A motor crank raises and lowers a parcel tray once a turn, at 60 turns a minute. This part carries the push from the crank's pin to the pin on the tray's arm.

- Pins: 8 mm shoulder screws, 72 mm apart, running in flanged polymer bushes of 10 mm outside diameter that this part holds. One bush has its flange on the arm's side, the other on the crank's.
- Room: arm and crank faces are 6.5 mm apart, and each flange is 1 mm thick.
- Load: about 290 N in normal work, 500 N with the motor at its peak, in push and pull.
- The bushes may see no more than 10 MPa in normal work.
- Dry, dusty, no lubrication.

The 6.5 mm gap, less two flanges of 1 mm, leaves 4.5 mm, so I take 4 mm plate. That thickness also supports the bushes over enough length: 290 / (8 x 4) = 9 MPa.

Steel S355 is cut by laser, and both eyes are reamed to 10 H7 in one jig, which fixes the 72 mm between them. A 0.4 mm chamfer on each bore leads the bushes in, and the piece is blackened.

The eyes are 18 mm across and the shank is 12 mm wide. The weakest section is through an eye, with 4 mm of metal on each side of the bore: 500 / 32 = 16 MPa. Strength isn't the issue, then; the eyes are there to hold the pressed bushes firmly. Radii of 8 mm blend them into the shank.

CAD program (OpenSCAD, mm):

```openscad
// Link.

$fn = 96;

SEAT_CHAMFER = 0.4;
LINK = 72;
LINK_T = 4;
LINK_W = 12;
LINK_EYE = 9;
LINK_BUSH = 10;
LINK_FILLET = 8;

LINK_EYES = [[0, 0], [LINK, 0]];

eps = 0.01;

module link_outline() {
    // rounds the inner corners where the bar meets the eyes
    offset(r = -LINK_FILLET) offset(delta = LINK_FILLET)
        union() {
            translate([0, -LINK_W / 2]) square([LINK, LINK_W]);
            for (p = LINK_EYES)
                translate(p) circle(r = LINK_EYE);
        }
}

// Bush seat, chamfered at both faces
module bush_hole() {
    r = LINK_BUSH / 2;  // H7
    rim = r + SEAT_CHAMFER + eps;
    rotate_extrude()
        polygon([
            [0, -eps],
            [rim, -eps],
            [r, SEAT_CHAMFER],
            [r, LINK_T - SEAT_CHAMFER],
            [rim, LINK_T + eps],
            [0, LINK_T + eps]
        ]);
}

module link() {
    difference() {
        linear_extrude(height = LINK_T) link_outline();
        for (p = LINK_EYES)
            translate(p) bush_hole();
    }
}

link();
```
